The plastic side shells of a hanging robot need support beyond the edge of its deck. Design the post that holds them. Zero is the shell's inner face, and the deck's top.

1. The shell is held by two M5 screws from outside, 30 and 170 mm up.
2. The deck ends 14 mm in from the shell on one side of the robot, 33 mm on the other. Its M5 screws come from below, 42 and 54 mm in.
3. The top cover lies 198.5 mm up; one M4 screw, 45 mm in.
4. At one post a toothed belt crosses, 52 to 68 mm in and 26 to 76 mm up. Keep clear of it.
5. A shell weighs about 1.2 kg and hangs on two posts. The worst jolt is 13 g along the robot.
6. One design for all places; 240 a year. No loose nuts.

The belt runs just where a straight post would stand, so the post becomes a C: a foot on the deck, an upright against the shell, and an arm under the top cover.

It is cut by laser from 10 mm aluminium 6061-T6 and tapped in its edges. All three limbs are 18 mm wide. The foot's top thus lies 8 mm under the belt, and the 12.4 mm deep holes for the shell's screws stay closed at the back.

Foot and arm reach 64 mm in, past the inner deck screw at 54. The foot bridges the gap of up to 33 mm between deck and shell.

In the worst jolt each post holds 1.2 × 127 / 2 = 76 N, halfway up. At the foot of the upright that is 6.2 N m on 18 × 10² / 6, or 21 MPa. The post is symmetrical about its middle plane, so the same piece fits all four corners.

The part in build123d (millimetres):

```python
"""Side post."""

from functools import cache
from build123d import *

TOP_T = 1.5
TOP_Z = 405
DECK_TOP = 205
DECK_T = 8
DECK_LOW = DECK_TOP - DECK_T
POST_TOP, POST_W, POST_R = TOP_Z - TOP_T, 18, 3
POST_T = 10
POST_LEG = 64
POST_SCREW_IN = 45
POST_BOLT_IN = (42, 54)
SIDE_SCREW_Z = (235, 375)
PITCH = {3: 0.5, 4: 0.7, 5: 0.8, 6: 1, 8: 1.25, 12: 1.75}
X = (1, 0, 0)
Y = (0, 1, 0)
Z = (0, 0, 1)
NZ = (0, 0, -1)
DOWN = (Align.CENTER, Align.CENTER, Align.MAX)
CUT = Mode.SUBTRACT


def seat(at, way=Z, x=None):
    """A place whose z points along way; a screw's head lies on that side."""
    return Location(Plane(at, x_dir=x or (Z if abs(way[2]) < 0.5 else X), z_dir=way))


def seats(points, z, way=Z):
    return [seat((x, y, z), way) for x, y in points]


def drill(places, d, depth, start=0, mode=CUT):
    with Locations(*[p * Pos(0, 0, -start) for p in places]):
        Cylinder(d / 2, depth, align=DOWN, mode=mode)


def tap(places, m, depth, start=0):
    """Blind tapped holes, drilled three pitches deeper."""
    drill(places, m, depth, start)
    drill(places, round(m - PITCH[m], 1), depth + 3 * PITCH[m], start)


def outline(points, radius=0, inset=0):
    """A polygon's face with rounded corners, set in all round."""
    turning = sum(a[0] * b[1] - a[1] * b[0] for a, b in zip(points, points[1:] + points[:1]))
    with BuildSketch() as sketch:
        Polygon(*(points if turning > 0 else points[::-1]), align=None)
        if radius:
            fillet(sketch.vertices(), radius)
        if inset:
            offset(amount=-inset)
    return sketch.face()


def across_y(face, y0, y1, mode=Mode.ADD):
    """Extrudes an (x, z) outline from y0 to y1."""
    extrude(Plane.XZ.offset(-y0) * face, amount=y1 - y0, dir=Y, mode=mode)


POST_BOLTS = seats([(-x, 0) for x in POST_BOLT_IN], DECK_LOW, NZ)


@cache
def make_side_post():
    """The side shell bears on its back, at x = 0, and x falls toward the deck; the deck's top, the brief's zero for heights, is z = 205. The motor's belt runs through its bay."""
    low, high = DECK_TOP + POST_W, POST_TOP - POST_W
    with BuildPart() as post:
        across_y(outline([(-POST_LEG, DECK_TOP), (0, DECK_TOP), (0, POST_TOP), (-POST_LEG, POST_TOP), (-POST_LEG, high), (-POST_W, high), (-POST_W, low), (-POST_LEG, low)], POST_R), -POST_T / 2, POST_T / 2)
        tap(POST_BOLTS, 5, 10, DECK_T)
        tap([seat((0, 0, z), X) for z in SIDE_SCREW_Z], 5, 10)
        tap([seat((-POST_SCREW_IN, 0, POST_TOP))], 4, 8)
    return post.part


result = make_side_post()
```
